We need a folding propeller blade for an anticlockwise rotor, 2,000 a year. Two of them make a 211 mm propeller of about 3 inch pitch, which should give 8 N at 12,500 rpm and hover at 5,500.

The blade turns on a 2.95 mm steel pin, 9.5 mm from the rotor axis, in a fork 3.2 mm high. A bowed spring washer, 6 mm across and 0.1 mm thick, shares that height and presses on the root's top to hold a folded blade in place; it works at about 0.4 mm overall. A pillar stands 4.2 mm from the pin's axis, towards the rotor's centre, and the blade must fold 90 degrees either way past it.

At full speed a blade of 2.8 g pulls 230 N on its pin. Our moulds don't fill walls under 0.8 mm, apart from a short bevel at an edge.

The 230 N pull sets the root. It is a flat eye, 8 mm across and 3 mm thick, with a 3.2 mm bore. Bearing on the pin is 230 / (2.95 x 2.8) = 28 MPa, which glass-filled nylon carries without a bush. The eye's 4 mm radius turns past the pillar with 0.2 mm to spare. A recess 0.2 mm deep centres the spring washer and gives it its 0.4 mm of working height.

From the hinge the blade is 96 mm long. Its chord grows to 23 mm near the root and falls to about 12 mm at the tip. The flat face's angle drops from 21 to 6.5 degrees, which keeps the pitch near 76 mm at both ends.

The section is a Clark Y, 2.1 mm thick at the root and 1 mm at the tip. A true one tapers to nothing, and the mould wouldn't fill it. So the section keeps 0.9 mm, measured upright, up to a 0.4 mm bevel, which ends in a 0.3 mm trailing edge. That costs some drag, and thrust has to be measured.

The blade's twist near the root sets that wall. The face stands at 21 degrees there, so square to it an upright 0.8 mm would be at most 0.8 x cos 21 = 0.75 mm, and the mould needs 0.8. The face also curves some 3 degrees steeper towards the bevel, where 0.9 mm upright leaves 0.9 x cos 24 = 0.82 mm. The extra 0.1 mm adds about 0.05 g to the blade and 5 N to its pull, and the bearing on the pin stays at 235 / (2.95 x 2.8) = 28 MPa.

CAD program (CadQuery, mm):

```python
"""Blade CCW."""

import math
import cadquery as cq

PROP_D = 211
HINGE_R = 9.5
EYE_D = 8
EYE_T = 3
EYE_BORE = 3.2
EYE_RECESS = 0.2
BOW_D = 6
BLADE_L, TIP_RAKE = PROP_D / 2 - HINGE_R, 2.5
AFT_T, TRAILING_BEVEL, TRAILING_T = 0.9, 0.4, 0.3  # the wall where the short trailing bevel begins, the bevel's length and the edge it ends in; both walls are measured upright
CLARK_Y = [(0, 0.3, 0.3), (0.025, 0.56, 0.13), (0.1, 0.82, 0.04), (0.3, 1, 0), (0.5, 0.9, 0), (0.7, 0.63, 0), (1, 0, 0)]
BLADE_ROWS = [(4.5, 3.3, -3.3, -0.8, -1, 2.1), (9, 5.3, -5.6, -0.3, -3, 2.1), (13.5, 7.2, -8.5, 0.4, -5, 2.1),
              (18, 8.4, -11.5, 0.7, -6.8, 2), (22.5, 8.5, -13, 0.7, -7.5, 1.9), (28, 8.4, -12.6, 0.7, -6.7, 1.8),
              (36, 8.1, -11.8, 0.7, -5.3, 1.6), (48, 7.7, -10.6, 0.6, -3.7, 1.4), (64, 7.2, -9.1, 0.5, -2.3, 1.2),
              (80, 6.7, -7.6, 0.4, -1.5, 1.1), (BLADE_L, 6.2, -6, 0.4, -1, 1)]
BLADE_ROOT = [(0, -EYE_D / 2), (5.5, -EYE_D / 2), (14.5, -0.5), (5.5, EYE_D / 2), (0, EYE_D / 2)]


def aerofoil(station, lead, trail, z_lead, z_trail, thick):
    """A section across the blade: one curve over the back, round the nose and along the face, and a bevel from each side to the trailing edge."""
    def at(share, rise):
        return lead + share * (trail - lead), z_lead + share * (z_trail - z_lead) + rise
    curved = 1 - TRAILING_BEVEL / (lead - trail)
    back = [(-math.sqrt(share), at(share * curved, thick * high + AFT_T / 2 * share ** 3)) for share, high, _ in reversed(CLARK_Y)]
    face = [(math.sqrt(share), at(share * curved, thick * low - AFT_T / 2 * share ** 3)) for share, _, low in CLARK_Y[1:]]
    parameters, points = zip(*back, *face)
    return (
        cq.Workplane("YZ", origin=(station, 0, 0))
        .spline(list(points), parameters=list(parameters))
        .lineTo(*at(1, -TRAILING_T / 2))
        .lineTo(*at(1, TRAILING_T / 2))
        .close()
        .val()
    )


lead, trail = BLADE_ROWS[-1][1:3]
root = (
    cq.Workplane("XY")
    .polyline(BLADE_ROOT)
    .threePointArc((-EYE_D / 2, 0), BLADE_ROOT[0])
    .close()
    .extrude(EYE_T / 2, both=True)
    .edges("|Z")
    .edges(cq.selectors.BoxSelector((5, -EYE_D, -EYE_T), (6, EYE_D, EYE_T)))
    .fillet(4)
    .edges("|Z")
    .edges(">X")
    .fillet(1.8)
)
bore_and_tip = (
    cq.Workplane("XY")
    .circle(EYE_BORE / 2)
    .polyline([(BLADE_L - TIP_RAKE, trail - 1), (BLADE_L + 1, trail - 1), (BLADE_L + 1, lead - 1.5), (BLADE_L, lead - 1.5)])
    .close()
    .extrude(EYE_T, both=True)
)
recess = cq.Workplane("XY", origin=(0, 0, EYE_T / 2)).circle(BOW_D / 2 + 0.1).extrude(-EYE_RECESS)

blade = cq.Workplane(obj=cq.Solid.makeLoft([aerofoil(*row) for row in BLADE_ROWS]))
result = blade.union(root).cut(bore_and_tip).cut(recess)
```
